- Keeps two swinging blades on the hub of a drone's rotor, and comes off when the owner changes them.
- Datum: rotor axis and the level top of the hub.
- The hub offers two 3 mm posts, 7 mm to each side of the axis, each with a 1.14 mm hole 3.8 mm deep, and a 4.4 mm column in the middle. The plate below them is 7.2 mm wide with round ends about the posts.
- The shaft, 1.35 mm thick, stands 0.95 mm above the datum.
- Blade eyes, 6.8 mm across, lie round the posts just under the datum.
- Spins at up to 7,200 rpm, close to fingers. Total height above the datum, with fasteners: 2.5 mm.
- Yearly need: 1.2 million.

Two screws into the hub's posts are what an owner can undo with a small driver, so the cap is a flat bar for two 1.4 x 4 mm tapping screws. It repeats the hub's outline, 21.2 x 7.2 mm, and so covers the blade eyes completely.

It is 1.7 mm thick. The screw heads sink 0.8 mm into 3 mm wells, which leaves 0.9 mm under each head and lets 3.1 mm of screw into the 3.8 mm hole. The heads stand about 0.4 mm proud, so the total is 2.1 mm.

A 1.5 mm hole in the middle fits over the shaft's end and centres the cap before the screws go in; round it a counterbore gives the shaft's tip room. The upper edge is rounded by 0.6 mm, because it spins near fingers.

PA6 takes the screws' pressure without cracking. A shallow field in the top thins the middle. All openings face up or down, so the mould is simple.

The model, in CadQuery:

```python
"""Hub cap."""

import cadquery as cq

SIDES = (1, -1)  # the two directions along x from the rotor axis
SMALL_CLEAR, SMALL_WELL = 1.6, 3.0
SEAT_D = 1.35
HUB_W = 7.2
CAP_H = 1.7
PIVOT_R = 7
CAP_SINK, CAP_FIELD = 0.8, (9.4, 4.2, 0.4)
PIVOTS = [(s * PIVOT_R, 0) for s in SIDES]


def make_hub_cap():
    return (
        cq.Workplane("XY")
        .slot2D(2 * PIVOT_R + HUB_W, HUB_W)
        .extrude(CAP_H)
        .edges(">Z")
        .fillet(0.6)
        .faces(">Z")
        .workplane(origin=(0, 0, CAP_H))
        .slot2D(*CAP_FIELD[:2])
        .cutBlind(-CAP_FIELD[2])
        .pushPoints(PIVOTS)
        .cboreHole(SMALL_CLEAR, SMALL_WELL, CAP_SINK)
        .pushPoints([(0, 0)])
        .cboreHole(SEAT_D + 0.15, 2 * 1.3, CAP_SINK)
    )


result = make_hub_cap()
```
